A robot's tail doubles as its lifting handle, and this piece caps it and carries the keys. The tail's top is 127 mm long, 76 mm wide at the rear and 124 mm at the front, with rounded corners of 16 and 18 mm radius. It is 3.6 mm thick at four screw points, reached from below: 15 mm from the rear edge and 25 mm either side of the middle, and 110 mm from the rear edge and 40 mm either side. A stick-on keypad of 84 × 26 × 3 mm sits lengthwise with its centre 65 mm from the rear edge, and its lead goes down 39 mm from that edge. The whole robot, 230 N, may hang from this cap. Hands hold it daily; ten are made a year.

A hand closes round this cap and lifts on it, so it should be smooth on top and have its screws underneath. I print it in PA12, 7.5 mm thick, to the tail's own outline, round the top edge to 3 mm and paint it.

The keypad lies flush in a pocket 3 mm deep with 0.1 mm of play all round, so its edges can't be picked up by a thumb. The print can be 0.3 mm off over that length, more than the play, so I mask the pocket before painting and file it to the keypad where it is tight. An 8 mm hole passes its lead. Two hollows from below take the wall beside it down to 3 mm; they start 16 mm from the middle and so stay clear of the keypad's pocket.

Tapping screws of 2.9 × 9.5 mm come up through the 3.6 mm seat and reach 5.9 mm into blind holes. Some 2.6 mm of that is the screw's point, which holds little, so I count 3.3 mm. Even if two screws took the whole 230 N, each would load a thread surface of π × 2.9 × 3.3 = 30 mm² with 115 N, about 4 MPa, which is still little for PA12.

CAD program (build123d, mm):

```python
"""Tail panel. x runs forward, with the rear edge at x = -340; y = 0 is the middle and z = 0 the underside."""

from build123d import *

WALL = 3
PILOT = {2.2: 1.8, 2.9: 2.3}  # pilot holes for tapping screws
TAIL_PANEL_X = (-340, -213)
TAIL_PANEL_HALF = (38, 62)
TAIL_PANEL_H = 7.5
KEYPAD_X = -275
TAIL_PANEL_SCREWS = [(x, side * y) for x, y in ((-325, 25), (-230, 40)) for side in (-1, 1)]
CUT = Mode.SUBTRACT


def rods(d, z0, z1, points=((0, 0),), mode=Mode.ADD, at=Location()):
    with Locations(*[at * Pos(x, y, (z0 + z1) / 2) for x, y in points]):
        Cylinder(d / 2, abs(z1 - z0), mode=mode)


def holes(d, z0, z1, points=((0, 0),), at=Location()):
    rods(d, z0, z1, points, CUT, at)


def block(x, y, z, mode=Mode.ADD, at=Location()):
    with Locations(at * Pos(sum(x) / 2, sum(y) / 2, sum(z) / 2)):
        Box(*(abs(b - a) for a, b in (x, y, z)), mode=mode)


def outline(points):
    """A face through (x, y) or (x, y, corner radius)."""
    with BuildSketch() as sketch:
        Polygon(*[p[:2] for p in points], align=None)
        for p in points:
            if len(p) > 2:
                fillet(sketch.vertices().sort_by_distance(p[:2])[0], p[2])
    face = sketch.face()
    return face if face.normal_at().Z > 0 else -face


def prism(face, z0, z1, mode=Mode.ADD, at=Location()):
    extrude(at * Pos(0, 0, z0) * face, amount=z1 - z0, dir=Plane(at).z_dir, mode=mode)


def spine_plan(inset):
    """The tail's spine and the panel that caps it."""
    (rear, front), (narrow, wide) = TAIL_PANEL_X, TAIL_PANEL_HALF
    half = [(rear + inset, narrow - inset, 16 - inset), (front - inset, wide - inset, 18 - inset)]
    return [*half, *[(x, -y, r) for x, y, r in half[::-1]]]


KEYPAD, KEYPAD_LEAD = (84, 26, 3), (KEYPAD_X - 26, 0)

with BuildPart() as piece:
    prism(outline(spine_plan(0)), 0, TAIL_PANEL_H)
    fillet(piece.edges().group_by(Axis.Z)[-1], 3)
    block((KEYPAD_X - KEYPAD[0] / 2 - 0.1, KEYPAD_X + KEYPAD[0] / 2 + 0.1), (-KEYPAD[1] / 2 - 0.1, KEYPAD[1] / 2 + 0.1), (TAIL_PANEL_H - KEYPAD[2], 20), CUT)
    holes(8, -1, 20, [KEYPAD_LEAD])
    for side in (1, -1):  # hollowed from below
        prism(outline([(x, side * y, 4) for x, y in ((-318, 16), (-237, 16), (-237, 53), (-318, 38))]), -1, TAIL_PANEL_H - WALL, CUT)
    holes(PILOT[2.9], 0, TAIL_PANEL_H - 1, TAIL_PANEL_SCREWS)

result = piece.part
```
